Two thin shell halves of a drone's body meet edge to edge in a level seam. This part backs that seam from inside between two neighbouring arm stubs, guides the upper half on, and passes shear across: about 1 N per mm of seam at full thrust. From the body's centre, the inner wall at the seam is an arc of radius 184.4. It blends at 30.5 mm radii into round stubs at ±45 degrees, whose inner radius is 31.5 up to 228 from the centre and 24.5 from 298. Seen upright, the body's wall curves inward at 49.5 mm radius above the seam and 31.5 below. Coupling sleeves fill the stubs from 302 outward. We need 1200 a year.

A strip that follows the seam does this with almost no mass. I laser-cut it from 5052-H32 sheet, 0.3 mm thick and 10 mm wide, and roll it to line. It is bonded, with 5 mm on each half, so 1 N/mm of shear is 0.2 MPa in the adhesive.

The strip is flat across its width and the wall is not. In the stub's 24.5 mm radius, an edge 5 mm from the seam comes 5² / (2 x 24.5) = 0.51 mm nearer the wall, and in the body's lower curve 5² / (2 x 31.5) = 0.4 mm.

The blends are tighter. Each turns the wall by 73 degrees, and halfway round it the wall below the seam curves upright at only (31.5 + 30.5) x cos 36.6° - 30.5 = 19.3 mm radius. The strip's lower edge comes 5² / (2 x 19.3) = 0.65 mm nearer there, so a stand-off of 0.6 mm, enough for the stub, would run it 0.05 mm into the wall. I therefore stand the strip 0.75 mm off at the seam, which leaves 0.1 mm at that edge, 0.24 mm in the stub and 0.35 mm against the body's lower curve. Paste fills the rest.

Its line is one arc round the body, a reverse bend into each stub after 1 mm of flat, and two easy bends of 150 mm radius along the narrowing stub. It stops at 301.5, half a millimetre short of the sleeve.

The part in build123d (millimetres):

```python
"""Seam strap."""

import math
from build123d import *

ARM_ANGLES = (45, 135, 225, 315)
CROWN_Z = 124
CROWN_R = 210
SHOULDER_R = 50
SHELL_WALL = 0.5
SEAM_STRAP = (10, 0.3)  # bonded behind the halves' seam, it leads the upper one in and laps each by 5
SEAM_STRAP_GAP = 0.75  # at the seam; its edges lie closer to the curved wall, and closest in the blends
SEAM_STRAP_FLAT = 1  # between two rolled bends
SEAM_STRAP_EASE = (11, 150)  # it follows the stub's waist by two bends: how far inside the waist, radius
STUB_ROOT_D = 64
STUB_D = 50
STUB_WAIST = (228, 298)  # where the stub starts and ends to narrow
STUB_END = 323
STUB_BLEND = 30
SPHERE_Z = CROWN_Z - CROWN_R
BODY_R = math.sqrt((CROWN_R - SHOULDER_R) ** 2 - SPHERE_Z**2) + SHOULDER_R
SOCKET_BACK = -21
LEAD = 0.5  # the strip stops so far short of the coupling sleeve


def seam_line():
    """A seam strap's centre line: from one socket along its stub, round the body, and out to the next."""
    inset, (ease, bend) = SHELL_WALL + SEAM_STRAP_GAP + SEAM_STRAP[1] / 2, SEAM_STRAP_EASE
    body, blend, root, tip = BODY_R - inset, STUB_BLEND + inset, STUB_ROOT_D / 2 - inset, STUB_D / 2 - inset
    wrap = ARM_ANGLES[0] - math.degrees(math.asin((root + blend) / math.hypot(body + blend, SEAM_STRAP_FLAT)) + math.atan2(SEAM_STRAP_FLAT, body + blend))
    on_stub = lambda along, across: Vector(along, -across).rotate(Axis.Z, ARM_ANGLES[0])
    with BuildLine() as line:
        start, heading = Vector(body, 0).rotate(Axis.Z, wrap), Vector(0, 1).rotate(Axis.Z, wrap)
        flat = Line(start, start + heading * SEAM_STRAP_FLAT)
        turn = JernArc(flat @ 1, heading, blend, ARM_ANGLES[0] - 90 - wrap)
        FilletPolyline(turn @ 1, on_stub(STUB_WAIST[0] + ease, root), on_stub(STUB_WAIST[1] - ease, tip), on_stub(STUB_END + SOCKET_BACK - LEAD, tip), radius=bend)
        mirror(about=Plane.XZ)
        CenterArc((0, 0), body, -wrap, 2 * wrap)
    return line.wire()


with BuildPart() as strap:
    with BuildSketch():
        trace(seam_line(), line_width=SEAM_STRAP[1])
    extrude(amount=SEAM_STRAP[0] / 2, both=True)

result = strap.part
```
